- Common earthing point in the high-voltage room of an outdoor substation. It joins the screens of six cables to the tank and to the site's earth.
- Datum: midway between two steel bosses on the tank wall, on their end faces. The bosses are 400 mm apart on a level line, 32 mm in diameter and tapped M12.
- The two M12 bolts also hold the lugs of the 70 mm² earth cables.
- Six screen leads of 16 mm², with M8 ring lugs, arrive three from each side. Each must come off without loosening another.
- The power cables pass 92 mm in front of the datum.
- Worst fault: 10 kA for 0.17 s.
- Damp air, condensation, −25 to 40 °C.
- Needed: 300 a year.

Copper bar, 460 × 30 × 10 mm, is sawn, drilled and tapped, then tinned so that the lug faces stay sound in damp air.

Two 13.5 mm holes, 400 mm apart, take the M12 bolts with room for the bosses' weld error. A third of the same size lies in the middle. Six M8 threads stand 50, 100 and 150 mm to each side, so every screen lead has its own bolt and there is space for a spanner between the lugs.

The 10 mm thickness gives the M8 threads 1.25 diameters of grip, so no nuts are needed behind the bar, where they would be hard to reach.

At a 13.5 mm hole (30 − 13.5) × 10 = 165 mm² of copper remain. The worst fault warms that section by about (10,000 / 165)² × 0.17 × 0.0052 = 3 K. The size thus follows from the bolts and lugs, not from the current.

The part in CadQuery (millimetres):

```python
"""HV earth bar."""

import cadquery as cq

HV_X = 565
EARTH_BOSSES = [(HV_X - 200, 300), (HV_X + 200, 300)]
SCREEN_X = [s * 50 * k for s in (-1, 1) for k in (3, 2, 1)]  # along the earth bar
EARTH_W = 30
EARTH_T = 10

bar = (
    cq.Workplane("XY")
    .box(460, EARTH_W, EARTH_T, centered=(True, True, False))
    .faces(">Z")
    .workplane(origin=(0, 0, EARTH_T))
    .pushPoints([(x - HV_X, 0) for x, z in EARTH_BOSSES] + [(0, 0)])
    .hole(13.5)
    .faces(">Z")
    .workplane(origin=(0, 0, EARTH_T))
    .pushPoints([(x, 0) for x in SCREEN_X])
    .hole(8)
)

result = bar
```
